A small robot car that turns by scrubbing its tyres on indoor floors needs 120 wheel rims a year. Measured outward from the wheel's middle plane, the rim carries a 65 x 26 mm rubber tyre whose two beads, 47.3 mm in bore and 2.5 mm wide, sit with their outer faces at ±11.2 mm, and it fits a 5.4 mm gear motor shaft with flats 3.7 mm apart that runs from a shoulder at -17.9 to its end at -9.6, where there is a hole 1.8 mm wide and 7 mm deep. The wheel sees 0.057 N m at stall and, at worst, 3.7 N of weight with 3.7 N of side scrub at the floor.

At 120 a year a mould isn't worth having, so the rim is sintered in PA12, lying flat so that seats and socket come out true.

The bead seats are 48.8 mm across, which stretches the beads by 3 %. Lips of 51.6 mm and a low inner rib trap each bead in a 2.6 mm groove against side scrub.

The hub's socket is 8 mm deep with 0.2 mm play on the shaft and stops 0.3 mm short of the shoulder. A printed socket can't be relied on to grip, so a 2.2 x 6.5 mm tapping screw passes a 2 mm floor and bites 4.5 mm into the shaft; a 4.8 mm bore admits its head. At that bore the hub is 8.4 mm outside, and 3.7 × (32.5 + 7.6) = 148 N mm on 52 mm³ gives about 3 MPa.

Five spokes, hollowed behind to a 1.4 mm face and 1.2 mm ribs, join hub and barrel. Each has a small dimple.

CAD program (CadQuery, mm):

```python
"""Rim."""

import cadquery as cq

LEAD_IN = 0.3  # chamfer at the socket's mouth
TAPPING_HOLE = 2.6
TRACK = 166
DRIVE_X = 55  # from the car's middle to a gearbox's parting plane
RIM_W, LIP_R, LIP_T, SEAT_R, BARREL_R = 25, 25.8, 1.3, 24.4, 23
BEAD_W = 2.6
BEAD_RIB = 0.9
LEDGE_R, LEDGE_Z, WEB = 21.3, 9.3, 1.4
SPOKES, SPOKE_ROOT, SPOKE_TIP, STAR_R = 5, 11, 5.5, 11
STAR_Z, STAR_BACK, SPOKE_RIB = 11, 3, 1.2
DISH_R, DISH_Z, CAP_Z = 7.8, 7, 10.5
DIMPLE_D, DIMPLE_R, DIMPLE_Z = 1.5, 16, 9.9  # one in each spoke
HUB_D, HUB_SOCKET, HUB_PLAY, HUB_FLOOR = 8.4, 8, 0.2, 2  # the socket takes the TT gear motor's shaft
HUB_BORE = 4.8  # a screw in the shaft's end holds the printed hub, where a moulded one grips by itself
COVE = 0.7  # in the corners between barrel and ledge, and between hub and dish from behind
SHAFT_D = 5.4
SHAFT_FLAT = 3.7
SHAFT_END = 18.4


def flatted(d, flats, z, height):
    """A round bar from z upwards with two flats that face y."""
    plane = cq.Workplane("XY").workplane(offset=z)
    return plane.circle(d / 2).extrude(height).intersect(plane.rect(2 * d, flats).extrude(height))


def turned(points):
    """A solid of revolution about z from its section's (r, z) corners."""
    return cq.Workplane("XZ").polyline(points).close().revolve(360, (0, 0, 0), (0, 1, 0))


HUB_SEAT = DRIVE_X + SHAFT_END - TRACK / 2  # where the shaft's end bears
HUB_END = HUB_SEAT - HUB_SOCKET
LIP_Z = RIM_W / 2 - LIP_T


def star(inset, z, height):
    """The five spokes and their middle, smaller by inset all round but for the tips, which end in the barrel's wall."""
    reach = BARREL_R + 0.4
    plane = cq.Workplane("XY").workplane(offset=z)
    spoke = (
        plane.polyline([
            (DISH_R - 1, inset - SPOKE_ROOT / 2 + 0.5),
            (reach, inset - SPOKE_TIP / 2),
            (reach, SPOKE_TIP / 2 - inset),
            (DISH_R - 1, SPOKE_ROOT / 2 - inset - 0.5),
        ])
        .close()
        .extrude(height)
    )
    body = plane.circle(STAR_R - inset).extrude(height)
    for i in range(SPOKES):
        body = body.union(spoke.rotate((0, 0, 0), (0, 0, 1), i * 360 / SPOKES))
    return body


def under_star(drop):
    """All that lies behind the spokes' sloping face."""
    return turned([(0, 0), (SEAT_R, 0), (SEAT_R, LEDGE_Z - 0.2 - drop), (DISH_R + 1.5, STAR_Z - drop), (0, STAR_Z - drop)])


half, rib = RIM_W / 2, LIP_Z - BEAD_W
under, over = LEDGE_Z - WEB - 0.2, LEDGE_Z - 0.3

channels = star(SPOKE_RIB, STAR_BACK - 1, half).intersect(under_star(WEB))
root = [(HUB_D / 2, DISH_Z - WEB - COVE), (HUB_D / 2 + COVE, DISH_Z - WEB), (HUB_D / 2, DISH_Z)]
rim = (
    star(0, STAR_BACK, half - STAR_BACK)
    .intersect(under_star(0))
    .cut(channels)
    .union(turned([(0, DISH_Z - WEB), (DISH_R + 0.4, DISH_Z - WEB), (DISH_R + WEB, STAR_Z - 0.5), (0, STAR_Z - 0.5)]))
    .union(turned([(DISH_R - 0.8, STAR_BACK - 1), (DISH_R + 0.4, STAR_BACK - 1), (DISH_R + 0.4, DISH_Z - WEB), (DISH_R - 0.8, DISH_Z - WEB)]))
    .cut(turned([(0, DISH_Z), (DISH_R - 0.9, DISH_Z), (DISH_R, STAR_Z), (DISH_R, half), (0, half)]))
    .union(turned([(0, HUB_END), (HUB_D / 2, HUB_END), *root, (HUB_D / 2, CAP_Z - 0.6), (HUB_D / 2 - 0.6, CAP_Z), (0, CAP_Z)]))
)

outside = [(LIP_R - 0.4, half), (LIP_R, half - 0.4), (LIP_R, LIP_Z), (SEAT_R, LIP_Z), (SEAT_R, rib), (SEAT_R + BEAD_RIB, rib - 0.1), (SEAT_R + BEAD_RIB, rib - 1), (SEAT_R, rib - 1.3)]
inside = [(BARREL_R + 0.6, -half), (BARREL_R, 0.6 - half), (BARREL_R, under), (LEDGE_R, under), (LEDGE_R, over), (BARREL_R, over), (BARREL_R, half - 0.8), (BARREL_R + 0.8, half)]
section = [*outside, *[(r, -z) for r, z in reversed(outside)], *inside]
barrel = (
    cq.Sketch()
    .polygon([*section, section[0]])
    .vertices(cq.selectors.BoxSelector((BARREL_R - 0.01, under - 0.01, -1), (BARREL_R + 0.01, over + 0.01, 1)))
    .fillet(COVE)
)
rim = rim.union(cq.Workplane("XZ").placeSketch(barrel).revolve(360, (0, 0, 0), (0, 1, 0)))

rim = rim.cut(flatted(SHAFT_D + HUB_PLAY, SHAFT_FLAT + HUB_PLAY, HUB_END, HUB_SOCKET))
mouth = rim.faces("<Z").val().innerWires()[0]
rim = rim.newObject(mouth.Edges()).chamfer(LEAD_IN)
rim = (
    rim.copyWorkplane(cq.Workplane("XY", origin=(0, 0, CAP_Z)))
    .pushPoints([(0, 0)])
    .cboreHole(TAPPING_HOLE, HUB_BORE, CAP_Z - HUB_SEAT - HUB_FLOOR)
)

dimple = cq.Solid.makeCone(DIMPLE_D / 2 - 0.1, DIMPLE_D / 2 + 0.3, 1)
dimples = (
    cq.Workplane("XY", origin=(0, 0, DIMPLE_Z))
    .polarArray(DIMPLE_R, 0, 360, SPOKES)
    .eachpoint(lambda loc: dimple.moved(loc), useLocalCoordinates=True)
)
result = rim.cut(dimples)
```
